- Holds a small brushed motor lying flat at the end of a gear case, and closes the slot there. 200,000 a year.
- Datum: the motor's face and axis. Motor: 70 g, 27.7 mm across, 10 mm pilot, two M2.5 holes 16 mm apart on a level line.
- Two posts for 2.2 mm screws stand in front of the face: tops 9.8 mm below the axis, 7.8 mm forward, 7.5 mm to each side.
- The slot is 23.2 mm wide at its narrowest, from the posts' level to 7.5 mm above the axis.
- The shaft carries a worm: a 7 mm hub from 7.3 mm forward, then 11.2 mm across from 12.3 mm.
- A bearing at the worm's far end takes its thrust and sets its position, so the motor must be free to settle before it is fixed.
- Peak motor torque: 32 mN m. Greasy surroundings.

The motor's face is upright and the posts are level, so the simplest part is an angle of sheet. Galvanised steel 1.2 mm thick is stamped and bent once, with a 1.2 mm inside radius. Loads are small: 32 mN m across posts 15 mm apart is about 2 N at each screw.

The leg is 23 mm wide and ends 7.3 mm above the axis, so it fills the slot with little clearance. A 10.1 mm hole centres the motor's pilot, and two 2.7 mm holes take its screws.

The foot runs forward under the worm's slim hub and stops at 11.5 mm, short of the thread. Its 2.6 mm holes let the 2.2 mm screws float by 0.2 mm each way, though sideways the slot stops the plate after 0.1 mm. The worm's bearing is seated first, and the foot is tightened with the rotor in the middle of its end play, so the shaft isn't forced out of line.

The model, in CadQuery:

```python
"""Motor plate. An angle of sheet: the 385 motor's face is screwed to its leg, and its foot (-y) to the two posts.
The motor's face is z = 0 and its axis is the z axis; forward is +z and up is +y.
MOTOR_Z and FOOT_Z are heights in the whole product; only their difference counts here."""

import cadquery as cq

SMALL_CLEAR_R = 1.2
MOTOR_Z = 33
PAD_MOTOR = (27.7, 38, 10, 2.3, 14)                     # size 385: can across, long, pilot, shaft, shaft long
MOTOR_HOLE_R = 8
PLATE_T, PLATE_HALF, PLATE_TOP, PLATE_SCREW = 1.2, 11.5, 7.3, (2.5, 4, 5, 2.1)
FOOT_Z, FOOT_LONG, FOOT_HOLE_X, FOOT_HOLE_Y = 23.2, 11.5, 7.8, 7.5         # the motor plate's foot: its underside, and sizes from the motor's face and axis


sole, bend = FOOT_Z - MOTOR_Z, 2 * PLATE_T
plate = (
    cq.Workplane("YZ")
    .moveTo(PLATE_TOP, 0)
    .lineTo(PLATE_TOP, PLATE_T)
    .lineTo(sole + bend, PLATE_T)
    .tangentArcPoint((sole + PLATE_T, bend), relative=False)
    .lineTo(sole + PLATE_T, FOOT_LONG)
    .lineTo(sole, FOOT_LONG)
    .lineTo(sole, bend)
    .tangentArcPoint((sole + bend, 0), relative=False)
    .close()
    .extrude(PLATE_HALF, both=True)
)
plate = (
    plate.copyWorkplane(cq.Workplane("XY", origin=(0, 0, PLATE_T)))
    .pushPoints([(0, 0)])
    .hole(PAD_MOTOR[2] + 0.1, PLATE_T)
    .pushPoints([(-MOTOR_HOLE_R, 0), (MOTOR_HOLE_R, 0)])
    .hole(PLATE_SCREW[0] + 0.2, PLATE_T)
)
plate = (
    plate.copyWorkplane(cq.Workplane("XZ", origin=(0, sole, 0)))
    .pushPoints([(-FOOT_HOLE_Y, FOOT_HOLE_X), (FOOT_HOLE_Y, FOOT_HOLE_X)])
    .hole(2 * (SMALL_CLEAR_R + 0.1), PLATE_T)
)

result = plate
```
